Fog settles on top of the robot and must not drip through the seam where its two ABS half covers meet. A foam gasket, 3 mm thick, will lie under that seam, squeezed to 2 mm. I need the part that presses it: one on each cover, so 400 a year.

Work in the seam's plane, from the axis of the crown's curve. The covers' inner face is 187.5 mm above it and level to 120 mm either side. There it turns, with a 37.5 mm radius, and then falls 7 mm for every 9 mm outward. At the sides, up to 170 mm out, the frame's edge lies 157 mm above the axis. Side panels lie against the frame's outer faces, 170 mm out, and reach 162 mm above the axis. Covers are taken off for service and put back.

The gasket needs a flat face at right angles to the cover, and a formed cover has only its cut edge. So I add a rib that follows the cover's inside from frame to frame.

It is routed from flat 4 mm ABS sheet: the curve lies wholly in the sheet's plane, so nothing has to be bent. A laser would melt and char the edge that is to be cemented, and its fumes would contain hydrogen cyanide. ABS also cements to the ABS cover, and 4 mm gives the joint its width. The rib is 8 mm high, which is the width of foam between water and electrics.

Its ends are drawn 0.3 mm above the frame's edge and stop 169.7 mm out, just short of the side panels. The rib is fitted 0.1 mm low to leave room for the cement, so 0.2 mm remains over the frame. Beyond about 159 mm its lower edge runs level to pass over the frame, so the rib tapers there.

The shape is symmetrical, so the same piece turned round serves the other cover.

The model, in build123d:

```python
"""Seam flange. Cemented under each shell's edge; the two squeeze the seam's gasket by a third."""

import math
from build123d import *

WALL, TRIM = 2.5, 0.3  # formed covers and the play at their trimmed edges
BODY_R = 190
BODY_X = 170
FLAT_X = 134
BEVEL_BLEND = 40
PANEL_R = 162
SEAM_FLANGE_T = 4
SEAM_FLANGE_H = 8
FRAME_R = 157


def outline(corners, inset=0):
    """A face from corners (x, y) or (x, y, radius); counter-clockwise ones may be moved inward by inset."""
    spots = [Vector(*corner[:2]) for corner in corners]
    moved, radii = [], []
    for k, corner in enumerate(corners):
        come, go = (spots[k] - spots[k - 1]).normalized(), (spots[(k + 1) % len(spots)] - spots[k]).normalized()
        moved.append(spots[k] + Vector(-come.Y - go.Y, come.X + go.X) * (inset / (1 + come.dot(go))))
        radii.append(corner[2] - math.copysign(1, come.cross(go).Z) * inset if len(corner) > 2 else 0)
    face = Face(Wire.make_polygon(moved))
    for spot, radius in zip(moved, radii):
        if radius > 0:
            face = face.fillet_2d(radius, [face.vertices().sort_by_distance(spot)[0]])
    return face


def body_section(inset=0):
    """Half the body's section; its bevels run on past the side panels."""
    far = BODY_X + 15
    edge = BODY_R - (far - FLAT_X) * (BODY_R - PANEL_R) / (BODY_X - FLAT_X)
    return outline([(-far, -inset), (far, -inset), (far, edge), (FLAT_X, BODY_R, BEVEL_BLEND), (-FLAT_X, BODY_R, BEVEL_BLEND), (-far, edge)], inset)


thickness = SEAM_FLANGE_T

with BuildPart() as part:
    with BuildSketch():
        add(body_section(WALL))
        add(body_section(WALL + SEAM_FLANGE_H), mode=Mode.SUBTRACT)
        with Locations((0, FRAME_R + TRIM)):
            Rectangle(2 * (BODY_X - TRIM), BODY_R, align=(Align.CENTER, Align.MIN), mode=Mode.INTERSECT)
    extrude(amount=thickness)

result = part.part
```
